This is the front wall of a 200 mm square wooden box for spices. Datum: bottom edge, outer face, middle of the length.

- Side walls: 45° mitre faces that start at the outer corners, ±100 mm.
- Rim: at 32 mm, where the lid rests.
- Floor panel: 4 mm thick, underside at 3 mm, edge 5.5 mm behind the outer face.
- Cups inside: at least 179.2 mm clear to the opposite wall.
- Catch plate: 26 × 8 × 2.5 mm, on the outer face, centred at 26 mm height. Two 2 × 8 mm countersunk wood screws at ±9 mm, heads flush with the plate. It is pulled upward with 5.7 N when the full box is lifted by its lid.
- Lid's locating pin: 1.5 mm diameter, comes down through the rim at the middle, 5 mm behind the outer face, and reaches 4 mm deep. It must line the lid up within 0.2 mm.

Kitchen steam, damp wiping. 3,000 a year.

Two small pieces of hardware meet in the middle of this wall, so their holes must keep clear of each other and of the floor groove.

The wall is lacquered rosewood strip, 10 × 32 mm, mitred to suit the sides. A through groove, 5 mm deep and 4.4 mm high, takes the floor panel and is hidden by the mitres.

The pin's hole is 1.8 mm in diameter, which gives 0.15 mm all round. It is 5 mm deep, so the pin never bottoms, and its mouth is countersunk to 2.5 mm to lead the pin in. The catch screws enter the wood by 8 − 2.5 = 5.5 mm. Their 1.4 mm pilot holes are 6 mm deep and leave 4 mm of wood behind. Each screw carries about 2.9 N across its axis. All the holes are drilled in the same plain strip, with nothing else on the face.

The part in OpenSCAD (millimetres):

```openscad
// Base front.

$fn = 96;

SIZE = 200;
WALL = 10;
BASE_H = 32;
LIP = 3;  // wood outside the groove
GROOVE_DEPTH = 5;
FLOOR_T = 4;
FLOOR_GROOVE = FLOOR_T + 0.4;
SCREW_L = 8;
PILOT_D = 1.4;
PIN_OUT = 4;
PIN_HOLE_D = 1.8;
PIN_HOLE_MOUTH = 2.5;  // countersunk, to lead the pin in
PIN_HOLE_DEPTH = PIN_OUT + 1;
PLATE_T = 2.5;
PLATE_HOLE_PITCH = 18;
CATCH_DOWN = 6;  // catch plate's centre below the joint
LATCH_PILOTS = [-PLATE_HOLE_PITCH / 2, PLATE_HOLE_PITCH / 2];

eps = 0.01;

// Along X, outer face on y = 0, rim on top.
module mitred_strip(length, thickness, height) {
    linear_extrude(height)
        polygon([
            [-length / 2, 0],
            [length / 2, 0],
            [length / 2 - thickness, thickness],
            [-length / 2 + thickness, thickness],
        ]);
}

module groove() {
    translate([-SIZE / 2, WALL - GROOVE_DEPTH, LIP])
        cube([SIZE, 2 * GROOVE_DEPTH, FLOOR_GROOVE]);
}

module latch_pilot() {
    rotate([-90, 0, 0])
        translate([0, 0, -eps])
            cylinder(d = PILOT_D, h = SCREW_L - PLATE_T + 0.5 + eps);
}

module pin_hole() {
    translate([0, 0, -PIN_HOLE_DEPTH])
        cylinder(d = PIN_HOLE_D, h = PIN_HOLE_DEPTH + eps);
    // 90 degree countersink
    translate([0, 0, -PIN_HOLE_MOUTH / 2])
        cylinder(r1 = 0, r2 = PIN_HOLE_MOUTH / 2 + eps, h = PIN_HOLE_MOUTH / 2 + eps);
}

difference() {
    mitred_strip(SIZE, WALL, BASE_H);
    groove();
    for (x = LATCH_PILOTS)
        translate([x, 0, BASE_H - CATCH_DOWN])
            latch_pilot();
    translate([0, WALL / 2, BASE_H])
        pin_hole();
}
```
